The body of an MPO fibre plug carries a sprung ferrule and locks into a port. Positions x run rearwards from the free ferrule face. The port takes a 9.54 x 4.95 mm nose from x = 1, with a key 2.45 mm wide reaching 3.1 mm above the axis. Its latch arms run in side grooves 2.7 mm high and drop behind a catch at x = 9, onto a neck of 8.44 ±0.1 mm.

The ferrule, 6.4 x 2.5 mm with a 7 x 3 mm flange resting at x = 6, needs 0.1 mm of play a side. A rear insert snaps in by two barbs, 8 mm over the crests and 2.8 mm high, catching at x = 14.5; its flange lies at x = 24.5. An outer sleeve stops at x = 13, with 1.25 mm springs behind it at y = ±4.96 mm. Cable pull is 50 N, humidity up to 85 %, and 400,000 are needed yearly.

Little wall is left between port and ferrule, so I start there. A 7.2 x 3.2 mm bore gives the flange its play. I make the neck 8.52 mm, near the top of its tolerance, which leaves side walls of 0.66 mm. The material is PBT with 30 % glass: stiff, and steady in damp air where nylon would swell.

It is injection moulded. The halves open sideways and form grooves, neck and windows, and a core enters from each end. Behind the neck the bore opens by 0.6° a side for the rear core.

The catch has a 45° rear face, so the port's hooks can climb out once they are freed. Each barb window ends in a face raked by 10°, which draws the barb outward under load. At 31 N a barb, with the plug's springs included, over 0.37 x 2.8 mm, the pressure is 30 MPa. Round channels of 1.4 mm, sunk half a millimetre into the sides, guide the springs, and their front ends stop the sleeve. The body ends at x = 24.3, so the barbs can pass their catch by 0.2 mm before the flange touches.

CAD program (FreeCAD, mm):

```python
"""Housing."""

import math
import FreeCAD as App
import Part
from FreeCAD import Vector

DRAFT = math.tan(math.radians(0.6))
PLAY = 0.1  # a side, between pieces that slide
CLICK = 0.2  # by which a barb passes its catch before anything else meets
FERRULE_W = 6.4
FERRULE_H = 2.5
SHOULDER_X, SHOULDER_W, SHOULDER_H = 6, 7, 3  # the ferrule's flange
TIP_X, LEAD_IN = 1, 0.6
FLANGE_X = 24.5  # of the rear body, which the springs hold back against its barbs
HOUSING_END = FLANGE_X - CLICK
NOSE_W, NOSE_H, NOSE_BEVEL = 9.54, 4.95, 0.7
MOUTH_W, MOUTH_H = 7.2, 3.4  # leaves a land round the tip that the melt can fill
KEY_W, KEY_TOP, KEY_END = 2.45, 3.1, 10.5
RAMP_X, RIDGE_X, CATCH_X, GROOVE_H = 7.8, 8.45, 9, 2.7
NECK_W = 8.52  # within the standard's 8.44 +-0.1, with the thickest wall beside the ferrule
NECK_END, STOP_X, CHANNEL_D, REAR_BEVEL = 12, 13, 1.4, 0.25  # sleeve stop, spring channels and the full corners behind the neck
BORE_W, BORE_H = SHOULDER_W + 2 * PLAY, SHOULDER_H + 2 * PLAY
SPRING_YS = [side * (NECK_W + CHANNEL_D) / 2 for side in (-1, 1)]
BARB_H = 3
BARB_END, RAKE = 14.5, math.tan(math.radians(10))  # the raked catch draws the arm outward under load


def oblong(w, h, grow=0, radius=0.2):
    y, z = w / 2 + grow - radius, h / 2 + grow - radius
    arcs = []
    for i, (cy, cz) in enumerate([(y, z), (-y, z), (-y, -z), (y, -z)]):
        angles = [math.radians(90 * i + a) for a in (0, 45, 90)]
        arcs.append(Part.Arc(*[Vector(0, cy + radius * math.cos(a), cz + radius * math.sin(a)) for a in angles]))
    edges = []
    for i, arc in enumerate(arcs):
        edges += [Part.LineSegment(arcs[i - 1].EndPoint, arc.StartPoint).toShape(), arc.toShape()]
    return Part.Wire(edges)


def taper(*sections):
    """A straight loft through (x, section) pairs."""
    placed = [s.translated(Vector(x, 0, 0)) for x, s in sections]
    return Part.makeLoft(placed, True, True)


def bore(*stations):
    """The housing's bore: a straight seat for the ferrule's flange; behind the neck it opens, and its corners round out."""
    opening = [(x, DRAFT * max(x - NECK_END, 0)) for x in stations]
    return taper(*[(x, oblong(BORE_W, BORE_H, grow, 0.2 + 2 * grow)) for x, grow in opening])


def housing_rooms():
    """The funnel round the ferrule, and the bore behind its shoulder."""
    mouth = taper((TIP_X, oblong(MOUTH_W, MOUTH_H, radius=0.5)), (SHOULDER_X, oblong(FERRULE_W, FERRULE_H, PLAY)))
    return mouth, bore(SHOULDER_X, NECK_END, HOUSING_END)


def nose(w, h, bevel=NOSE_BEVEL):
    """The housing's section: bevelled corners, and flats drafted from their middle."""
    flat, side = w / 2 - bevel, h / 2 - bevel
    half = [(0, h / 2), (flat, h / 2 - DRAFT * flat), (w / 2, side), (w / 2, -side), (flat, DRAFT * flat - h / 2)]
    return Part.makePolygon([Vector(0, y, z) for y, z in [*half, *[(-y, -z) for y, z in half], half[0]]])


def side_cuts(height, *corners):
    """A pair of prisms, one on each side of the plug, from corners (x, y)."""
    outline = Part.makePolygon([Vector(x, y, -height / 2) for x, y in [*corners, corners[0]]])
    prism = Part.Face(outline).extrude(Vector(0, 0, height))
    return prism.fuse(prism.mirror(Vector(0, 0, 0), Vector(0, 1, 0)))


section, tip = nose(NOSE_W, NOSE_H), nose(NOSE_W - 1.1, NOSE_H - 0.6)
mouth, seat = housing_rooms()
neck, ridge, root = NECK_W / 2, NOSE_W / 2, NOSE_H / 2 - 0.5

housing = taper((TIP_X, tip), (TIP_X + LEAD_IN, section), (NECK_END, section))
rear = Part.Face(nose(NOSE_W, NOSE_H, REAR_BEVEL).translated(Vector(NECK_END, 0, 0)))
rear = rear.extrude(Vector(HOUSING_END - NECK_END, 0, 0))
housing = housing.fuse(rear)

# key, with its lead-in
profile = [
    (TIP_X, root),
    (TIP_X, KEY_TOP - 0.4),
    (TIP_X + LEAD_IN, KEY_TOP),
    (KEY_END, KEY_TOP),
    (KEY_END, root),
    (TIP_X, root),
]
key = Part.Face(Part.makePolygon([Vector(x, -KEY_W / 2, z) for x, z in profile])).extrude(Vector(0, KEY_W, 0))
housing = housing.fuse(key)

# grooves for the port's latch arms, which end in the ramp of the catch ridge
grooves = side_cuts(GROOVE_H, (0, neck), (RAMP_X, neck), (RIDGE_X, ridge), (RIDGE_X, NOSE_W), (0, NOSE_W))
housing = housing.cut(grooves)

# neck for the port's hooks; they climb out over its 45 degree face once the sleeve is back
foot = CATCH_X + (ridge - neck) / 2
hooks = side_cuts(NOSE_H, (foot, neck), (NECK_END, neck), (NECK_END, neck + 1), (foot - 1, neck + 1))
housing = housing.cut(hooks)

# spring channels
for y in SPRING_YS:
    channel = Part.makeCylinder(CHANNEL_D / 2, HOUSING_END - STOP_X, Vector(STOP_X, y, 0), Vector(1, 0, 0))
    housing = housing.cut(channel)

# windows for the barbs
y = BORE_W / 2
windows = side_cuts(BARB_H + 2 * PLAY, (STOP_X, y), (BARB_END, y), (BARB_END + 2 * RAKE, y + 2), (STOP_X, y + 2))
housing = housing.cut(windows)

result = housing.cut(mouth).cut(seat).removeSplitter()
Part.show(result)
```
